- Job: keep dust and dripping water out of two rooms in a crawler's side housing, and keep gear grease out of the second room.
- Datum: the middle of the housing, x along its length.
- The seat is a groove 3.5 wide and 1 deep. Its outer edge is a round-ended outline of radius 52 about x = ±97.
- A branch of the same width and depth crosses the housing at x = 50. The inner corners where it meets the ring have a radius of 2.5.
- A flat metal cover is screwed down until it rests on the ledge beside the groove.
- The cover comes off for service.
- 100 a year, laid in by hand.

Since the cover closes metal to metal, the groove's depth alone sets the squeeze. Foam 1.5 mm thick in a 1 mm groove is compressed by a third, whatever the screws do.

The gasket is cut from sheet in one piece, ring and crossbar together. Separate strips would leave butt joints just where the two rooms meet. It is 3.1 mm wide, which leaves 0.2 mm to each side of the groove, so it drops in by hand without buckling. The inner corners at the crossbar have a radius of 2.7 mm and follow the groove's with the same play.

CAD program (CadQuery, mm):

```python
"""Cover gasket."""

import cadquery as cq

AXLE_X = 97                     # half the wheelbase
GASKET_PLAY = 0.2
HOUSING_R = 56
REBATE_R = 52
GEAR_ROOM_FRONT = 46
IDLER_ROOM_REAR = 54
PARTITION_X = (GEAR_ROOM_FRONT + IDLER_ROOM_REAR) / 2
GROOVE_B = 3.5
GROOVE_CORNER = 2.5
COVER_GASKET_T = 1.5                        # foam, squeezed by a third


def stadium(radius):
    return cq.Workplane("XY").slot2D(2 * AXLE_X + 2 * radius, 2 * radius).extrude(COVER_GASKET_T)


def gasket_islands(inset=0):
    """What the gasket's groove leaves standing round each of the two rooms, grown by inset."""
    partition = (
        cq.Workplane("XY")
        .center(PARTITION_X, 0)
        .rect(GROOVE_B - 2 * inset, 2 * HOUSING_R)
        .extrude(COVER_GASKET_T)
    )
    return (
        stadium(REBATE_R - GROOVE_B + inset)
        .cut(partition)
        .edges("|Z")
        .edges(cq.selectors.BoxSelector(
            (PARTITION_X - GROOVE_B, -HOUSING_R, -1),
            (PARTITION_X + GROOVE_B, HOUSING_R, COVER_GASKET_T + 1),
        ))
        .fillet(GROOVE_CORNER + inset)
    )


def gasket_groove(inset=0):
    """It runs round the ledge and across the partition."""
    return stadium(REBATE_R - inset).cut(gasket_islands(inset))


result = gasket_groove(GASKET_PLAY)
```
